A valve block, 650 mm long and 120 mm from front to rear, weighs 120 kg with its valves, filter and accumulator and is screwed down over the lid of an oil tank at two places along its length. At each place two M8 screws come down through it, 38 and 102 mm behind its front face, and reach 16 mm below its underside; they must not pierce the lid, and a 9 mm cable has to pass between block and lid. One of the eyes that lift the lid sits in the block, 103 mm behind its front face, so the joint may also be pulled upward, with at most 2 kN if that eye carried the lid and all its equipment. The shop needs 400 a year, two for each unit.

The block needs a raised seat with threads in it, at two places. A bar under its full depth of 120 mm gives each pair of screws one common seat, and keeps the block from rocking forward or back.

The bar is 20 mm high. The screws enter by 16 mm, two diameters, and end 4 mm above the lid, which stays whole and tight. The same height lets the 9 mm cable through under the block.

It is 25 mm wide, which leaves 8.5 mm of steel on each side of the M8 threads. The lifting eye stands almost in line with the rear screws. If one pad took the whole 2 kN of a lift, its rear screw would carry all of it, or 55 MPa on its 36.6 mm², which is still little for a steel screw.

I saw it from S235 flat bar, drill and tap it through, and weld it to the lid.

The part in OpenSCAD (millimetres):

```openscad
// Manifold pad, under the valve block. It stands on the lid at z = 0; y = 0 lies 57 mm behind the block's front face.

$fn = 96;

M8 = [8, 1.25];
TANK_TOP = 471;
TRAY_T = 3;
LID_T = 6;
LID_SPACER = [6.4, 12, 2];
LID_Z = TANK_TOP + TRAY_T + LID_SPACER[2] + LID_T;
MANIFOLD_TOP = 620;
MANIFOLD_FRONT = -57;
MANIFOLD_REAR = 63;
MANIFOLD_H = 118;
MANIFOLD_PAD = [25, MANIFOLD_REAR - MANIFOLD_FRONT, MANIFOLD_TOP - MANIFOLD_H - LID_Z];
MANIFOLD_HOLES = [[0, -19], [0, 45]];
eps = 0.01;

module holes(d, places, z0, z1) {
    for (p = places)
        translate([p[0], p[1], z0 - eps])
            cylinder(d = d, h = z1 - z0 + 2 * eps);
}

module pad() {
    difference() {
        translate([-MANIFOLD_PAD[0] / 2, MANIFOLD_FRONT, 0])
            cube(MANIFOLD_PAD);
        holes(M8[0], MANIFOLD_HOLES, 0, MANIFOLD_PAD[2]);
    }
}

pad();
```
